In a robot's elbow joint, one piece passes up to 430 N m from the reducer to the next link; 100 are made a year. Heights count from the reducer's output face, Ø82, which has eight M8 threads on Ø60; around it a fixed ring of Ø113 reaches to 4 mm below that face. The link's socket is Ø132 and 16 deep from height 0, held by ten radial M5 × 16 screws at height 8 through its 6 mm wall, with a slot for a Ø4 locating pin at height 4. A lip seal for a Ø132 shaft runs from 1 to 6 mm below the face, and a Ø35 clamping bush for a cable tube sits in the middle, with a nut 36 across flats.

Everything is round and on one axis, so I turn it from 6061-T6 bar, then drill and tap it.

- An 8 mm web lies on the reducer, centred by a 2 mm deep recess over its Ø82 edge. Eight M8 screws at 16 kN each hold 8 × 16,000 × 0.15 × 0.03 = 576 N m by friction. Their 8 mm heads end level with the rim and clear the nut's corners by 2.7 mm.
- The rim is 17 mm thick, because the M5 threads with their drill points go 14.4 mm deep. At 430 N m each screw takes 430 / (10 × 0.066) = 650 N.
- A skirt, 4 mm thick, runs down to 7 mm below the face. The seal's full width runs on it, and its Ø124 inside clears the fixed ring by 5.5 mm. Bare turned aluminium is too soft for the lip, which would wear a groove there and let grease out, so I have the Ø132 outside hard anodised 0.03 mm thick, then polished to Ra 0.2 to 0.8 µm. Half the layer grows outward, so I turn this diameter 0.03 mm under size first, and the h7 below holds over the layer. Threads, bores and the Ø82 recess are masked, as the layer would use up the recess's 0.01 mm of play a side.
- The Ø132 spigot is h7 and the bush's bore H7. A 3.98 mm hole grips the pin, so the link fits one way only.

CAD program (OpenSCAD, mm):

```openscad
// Output flange 32.

$fn = 96;

PITCH = 0.8;  // M5
CLEAR = 9;  // M8
TURN_GAP = 1;
BAND_T = 2;
SEAL_W = 5;
REGISTER = 0.01;
KEY_L = 12;
KEY_HOLE = 3.98;
KEY_Z = 4;
KEY_PROUD = 4;

housing_r = 74;
socket_r = 66;  // socket in the port, and its radial screws (count, thread, length)
socket_h = 16;
port_screws = [10, 5, 16];
out_d = 82;  // reducer's output ring
out_pcd = 60;
out_screws = [8, 8, 20];
web = 8;  // output flange
out_rim = 17;
lock_d = 35;  // locking bush: outside

port_r = housing_r - BAND_T;
radial_depth = port_screws[2] - port_r + socket_r + 2;
eps = 0.1;

// A hole down from its mouth at the origin; Z points out of the work.
module drill(d, depth) {
    translate([0, 0, -depth])
        cylinder(d = d, h = depth + eps);
}

// The thread, and the tap drill's hole three pitches deeper.
module tap_blind(m, depth) {
    drill(m, depth);
    drill(m - PITCH, depth + 3 * PITCH);
}

// A mouth in the outside, at this angle and height.
module radial_mouth(angle, z) {
    rotate([0, 0, angle])
        translate([socket_r, 0, z])
            rotate([0, 90, 0])
                children();
}

// The reducer's output face is z = 0. The outside is hard anodised and polished for the seal's lip, and drawn over that layer.
module output_flange_section() {
    r = socket_r;
    pilot = out_d / 2 + REGISTER;
    bore = lock_d / 2;
    skirt = -TURN_GAP - SEAL_W - 1;
    rim = r - out_rim;
    c = 0.5;
    fillet_r = 1;

    polygon([
        [bore, c], [bore + c, 0],
        [pilot, 0],
        [pilot, -2 + c], [pilot + c, -2],
        [r - 4, -2],
        [r - 4, skirt],
        [r - 1, skirt], [r, skirt + 1],
        [r, socket_h - c], [r - c, socket_h],
        [rim + c, socket_h], [rim, socket_h - c],
        for (a = [0 : 5 : 90])
            [rim - fillet_r + fillet_r * cos(a), web + fillet_r - fillet_r * sin(a)],
        [bore + c, web], [bore, web - c]
    ]);
}

difference() {
    rotate_extrude($fn = 360)
        output_flange_section();

    for (k = [0 : out_screws[0] - 1])
        rotate([0, 0, 360 * k / out_screws[0]])
            translate([out_pcd / 2, 0, web])
                drill(CLEAR, web + eps);

    for (k = [0 : port_screws[0] - 1])
        radial_mouth((180 + 360 * k) / port_screws[0], socket_h / 2)
            tap_blind(port_screws[1], radial_depth);

    radial_mouth(0, KEY_Z)
        drill(KEY_HOLE, KEY_L - KEY_PROUD + 1);
}
```
